- Guard that closes one long side of an indoor resistor cabinet and admits half its cooling air.
- Datums: x from mid-length, height from the floor, depth inward from the outer face of the end panels' side flanges.
- Flanges: from x = 339.5 to 363.5 mm at both ends, 4 to 170 mm high. M5 threads at x = ±350.5 mm, 23 and 151 mm high.
- Bottom screen: its edge is 21 mm deep, 2 to 15 mm high, and can shift 1 mm.
- Lid skirt ends 176 mm high, foot flanges 2 mm.
- Rod ends: 7 mm deep, 87 mm high.
- Air: 0.025 kg/s at 40 C without a fan, at most 0.4 m/s through the openings.
- No opening or seam passes a 12.5 mm ball.
- 0.1 ohm at most to the end panels.
- Truck transport at 3 g; nobody stands on it.
- 1,200 a year, tooling paid off in the first.

Air sets the pattern. At 1.13 kg/m3, 0.025 kg/s needs 0.025 / (1.13 x 0.4) = 0.055 m2. Ninety slots of 9.5 x 69.5 mm give 59,400 mm2, and their width stops the 12.5 mm ball. Groups of five alternate in direction, with webs of at least 2.8 mm.

I chose 1.5 mm DC01 steel, turret-punched, folded and powder coated. One slot tool, turned through 90 degrees, makes every vent, so 1,200 a year need no dedicated die.

A flat sheet would leave 21 mm beside the bottom screen. The 13 mm lower lip reaches 11.5 mm inward and cuts that to 9.5 mm, or 10.5 mm with the screen's play. A matching upper lip stiffens the other long edge, which is unsupported between screws 701 mm apart. Both lips are 674 mm long and clear the end flanges by 2.5 mm at each end.

Four upright 13 x 7 mm slots leave 4 mm above and below each M5 screw. The coat is masked under the screw heads, so the screws earth the cover.

The model, in CadQuery:

```python
"""Side cover. y points up from 87 mm above the floor; z points inward from the cover's outer face, 1.5 mm outside the end flanges."""

import cadquery as cq

LENGTH = 735
LID_T = 1.5
COVER_T = 1.5
LIP = 13
VENT_L, VENT_W, VENT_PITCH, VENTS, GROUP_PITCH = 69.5, 9.5, 12.7, 5, 67.7
SIDE_GROUPS = (9, 2)
SIDE_L, SIDE_H = 731, 168
SIDE_LIP_L, RELIEF_W, RELIEF_DEPTH = 674, 2, 5
SCREW_IN, SCREW_SPAN, SCREW_SLOT = 17, 128, (13, 7)
ON_BASE = (True, True, False)


def channel(width, leg, length, t):
    """Sheet on z = 0 with two edges folded up."""
    inside = (
        cq.Workplane("XY", origin=(0, 0, t))
        .box(length, width - 2 * t, leg, centered=ON_BASE)
        .edges("|X and <Z").fillet(t)
    )
    return (
        cq.Workplane("XY")
        .box(length, width, leg, centered=ON_BASE)
        .edges("|X and <Z").fillet(2 * t)
        .cut(inside)
    )


def vent_groups(columns, rows):
    """Middle and slot direction of each group of the basket-weave pattern."""
    return [((i - (columns - 1) / 2) * GROUP_PITCH, (j - (rows - 1) / 2) * GROUP_PITCH, 0 if (i + j) % 2 else 90)
            for i in range(columns) for j in range(rows)]


def cut_vents(body, groups):
    for x, y, angle in vent_groups(*groups):
        vents = (
            cq.Workplane("XY", origin=(x, y, 0))
            .transformed(rotate=(0, 0, angle))
            .rarray(VENT_L, VENT_PITCH, 1, VENTS)
            .rect(VENT_L, VENT_W)
            .extrude(1.5 * LID_T, both=True)
        )
        body = body.cut(vents)
    return body


cover = (
    cq.Workplane("XY")
    .box(SIDE_L, SIDE_H - 4 * COVER_T, COVER_T, centered=ON_BASE)
    .union(channel(SIDE_H, LIP, SIDE_LIP_L, COVER_T))
)

# beside the top lip the ends rise to the full height, parted from it by reliefs
ends = (
    cq.Workplane("XY", origin=(0, SIDE_H / 2 - COVER_T, 0))
    .rarray((SIDE_L + SIDE_LIP_L) / 2, 1, 2, 1)
    .rect((SIDE_L - SIDE_LIP_L) / 2, 2 * COVER_T)
    .extrude(COVER_T)
)
reliefs = (
    cq.Workplane("XY", origin=(0, SIDE_H / 2, 0))
    .rarray(SIDE_LIP_L + RELIEF_W, 1, 2, 1)
    .rect(RELIEF_W, 2 * RELIEF_DEPTH)
    .extrude(COVER_T)
)
screw_slots = (
    cq.Workplane("XY")
    .rarray(LENGTH - 2 * SCREW_IN, SCREW_SPAN, 2, 2)
    .slot2D(*SCREW_SLOT, angle=90)
    .extrude(COVER_T)
)
cover = cover.union(ends).cut(reliefs).cut(screw_slots)
cover = cut_vents(cover, SIDE_GROUPS)

result = cover
```
